The front bearings of a 24,000 rpm milling spindle need a cover that clamps their outer rings and keeps flood coolant out without touching the shaft. Taking the bearing housing's front face as datum, the 75 mm outer ring starts 7 mm behind it; ahead of it turn a 60 mm nut with a slinger groove from 3 to 5 mm and a 65 mm ring from 11 mm on, and a fixed seal ring, 87.34 x 7 mm with six M2.5 screws on an 80 mm circle, the first at 30 degrees, and an air slot in its back at 8.5 degrees, must end at 19.5 mm. The housing offers six M4 threads on a 97 mm circle, the first at 15 degrees, and seal air from a 3 mm hole on an 83 mm circle at 8.5 degrees. Angles run clockwise from the top, seen from the tool. A collar of 104.1 mm bore, which holds an O-ring of 103 mm bore, is later slid over the cover until it is flush with the housing's front face. Tool release pushes the bearings forward with 2.7 kN, or 5.4 kN if a holder sticks; 300 a year.

Everything here is concentric, so I turn the cover from 42CrMo4 and grind it. The outside is 104 mm, which lets the collar pass. A 74.96 mm spigot reaches 7 mm into the housing and is ground on assembly until it just nips the outer rings.

Round the nut, two lands of 60.2 mm bore leave a gap of 0.1 mm. Between them a trap 4 mm wide and 68 mm across faces the slinger groove. It drains through two 4 mm vents, one straight down, which also let the air out before it can press on the bearings. A 3 mm hole brings the seal air to the seal ring's recess.

A stuck holder loads each M4 screw with 5.4 / 6 = 0.9 kN, about 100 MPa. Counterbores of 7.5 mm on the 97 mm circle would reach past the rim, so I mill them open. On a plain 104 mm rim, their square rear edges and sharp mouths on the vents would cut the collar's O-ring, which stands 0.5 mm inside that rim. So the first 5 mm of the rim, 0.5 mm more than the counterbores' depth, measure only 102.6 mm and clear the O-ring by 0.2 mm all round. A 2 mm long taper behind them spreads it to 104 mm, and the vents' mouths have a 0.5 mm radius. The M4 screws' 7 mm heads reach out to 97 + 7 = 104 mm and would scrape the O-ring too, so the screws go in only once the collar is in place. Two M5 threads jack the cover off.

CAD program (CadQuery, mm):

```python
"""Front cover. Its spigot is ground on assembly to nip the outer rings.

Its front face lies on z = 0 and z runs toward the bearings, so the housing's front face is at z = 19.5. +X is the top.
Names in capitals that end in _Z are distances from the shaft's front end instead.
"""

from math import radians, tan
import cadquery as cq

EDGE = 0.4  # chamfer on turned edges
POINT = 140  # drill points
SLIP = 0.04
M2_5 = (2.5, 0.45)
M5 = (5, 0.8)
CAP = {4: (7, 3, 4.5, 7.5)}  # ISO 4762: head, key, hole, counterbore

FLANGE_Z = 27
NOSE_D = 104
RIM_D, RIM_L, RIM_TAPER = 102.6, 5, 2  # keeps the collar's O-ring, 103 in bore, off the counterbores, then spreads it to NOSE_D
MOUTH_R = 0.5  # on the vents' mouths, which that O-ring crosses
AIR = 8.5
AIR_HOLE = 3
AIR_CIRCLE = 83
SEAT_D, SEAT_DEEP = 7, 1.15
# screw patterns: first angle, span, count
COVER_Z, COVER_CIRCLE, COVER_SCREWS, COVER_JACKS, NOTCH_DEEP = 7.5, 97, (15, 360, 6), (165, 360, 2), 4.5
COVER_L = FLANGE_Z - COVER_Z
SEAL_D, SEAL_CIRCLE, SEAL_SCREWS = 87.5, 80, (30, 360, 6)
SEAL_T = 7
LABYRINTH_GAP = 0.1
TRAP_D, TRAP_Z, TRAP_W, VENT, VENT_ANGLES = 68, 23, 4, 4, [180, 240]  # vents air and drains coolant ahead of the bearings
RING_Z = 0.5
RING_D = 65
RING_L = 15.5
NUT_D = 60
FRONT_BEARING = (45, 75, 16, 8.7, 18)
FRONT_Z = 34

# Radii and heights of the turned section
nose_r = NOSE_D / 2
rim_r = RIM_D / 2
spigot_r = (FRONT_BEARING[1] - SLIP) / 2
spigot_bore_r = 66 / 2
nut_r = NUT_D / 2 + LABYRINTH_GAP
ring_r = (RING_D + 1.5) / 2
seal_r = SEAL_D / 2
trap_r = TRAP_D / 2
top = FRONT_Z - COVER_Z
lip_top = COVER_L + 1
lip_bottom = RING_Z + RING_L + 1 - COVER_Z
trap_z = TRAP_Z - COVER_Z

cover = (
    cq.Workplane("XZ")
    .polyline([
        (seal_r + EDGE, 0),
        (rim_r - EDGE, 0), (rim_r, EDGE),
        (rim_r, RIM_L), (nose_r, RIM_L + RIM_TAPER),
        (nose_r, COVER_L - EDGE), (nose_r - EDGE, COVER_L),
        (spigot_r, COVER_L),
        (spigot_r, top - EDGE), (spigot_r - EDGE, top),
        (spigot_bore_r + EDGE, top), (spigot_bore_r, top - EDGE),
        (spigot_bore_r, lip_top),
        (nut_r + EDGE, lip_top), (nut_r, lip_top - EDGE),
        (nut_r, trap_z + TRAP_W / 2), (trap_r, trap_z + TRAP_W / 2),
        (trap_r, trap_z - TRAP_W / 2), (nut_r, trap_z - TRAP_W / 2),
        (nut_r, lip_bottom + EDGE), (nut_r + EDGE, lip_bottom),
        (ring_r, lip_bottom),
        (ring_r, SEAL_T + EDGE), (ring_r + EDGE, SEAL_T),
        (seal_r, SEAL_T),
        (seal_r, EDGE),
    ])
    .close()
    .revolve(360, (0, 0, 0), (0, 1, 0))
)

# counterbores, open to the rim
notches = (
    cq.Workplane("XY")
    .polarArray((COVER_CIRCLE + CAP[4][3]) / 2, *COVER_SCREWS)
    .slot2D(2 * CAP[4][3], CAP[4][3])
    .extrude(NOTCH_DEEP)
)
cover = cover.cut(notches)

# Screw holes, jacking threads, and the seal air hole with its O-ring seat
back = cq.Workplane("XY", origin=(0, 0, COVER_L))
cover = (
    cover
    .copyWorkplane(back)
    .polarArray(COVER_CIRCLE / 2, *COVER_SCREWS)
    .hole(CAP[4][2])
    .copyWorkplane(back)
    .polarArray((COVER_CIRCLE - 1) / 2, *COVER_JACKS)
    .hole(M5[0])
    .copyWorkplane(back)
    .polarArray(AIR_CIRCLE / 2, AIR, 360, 1)
    .cboreHole(AIR_HOLE, SEAT_D, SEAT_DEEP)
)

# Seal ring threads
thread_r, drill_r = M2_5[0] / 2, (M2_5[0] - M2_5[1]) / 2
thread_deep = 5.5
drill_deep = thread_deep + 2 * M2_5[1]
thread = (
    cq.Workplane("XZ")
    .polyline([
        (0, 0), (thread_r, 0), (thread_r, thread_deep),
        (drill_r, thread_deep), (drill_r, drill_deep),
        (0, drill_deep + drill_r / tan(radians(POINT / 2))),
    ])
    .close()
    .revolve(360, (0, 0, 0), (0, 1, 0))
    .val()
)
threads = (
    cq.Workplane("XY", origin=(0, 0, SEAL_T))
    .polarArray(SEAL_CIRCLE / 2, *SEAL_SCREWS)
    .eachpoint(lambda loc: thread.moved(loc), True)
)
cover = cover.cut(threads)

# Vents
vent = cq.Workplane("YZ", origin=(trap_r - 1, 0, trap_z)).circle(VENT / 2).extrude(nose_r)
for angle in VENT_ANGLES:
    drill = vent.rotate((0, 0, 0), (0, 0, 1), angle)
    cover = cover.cut(drill)
    # The drill's middle lies outside the rim, so the edge nearest to it is the mouth
    cover = cover.edges(cq.NearestToPointSelector(drill.val().Center().toTuple())).fillet(MOUTH_R)

result = cover
```
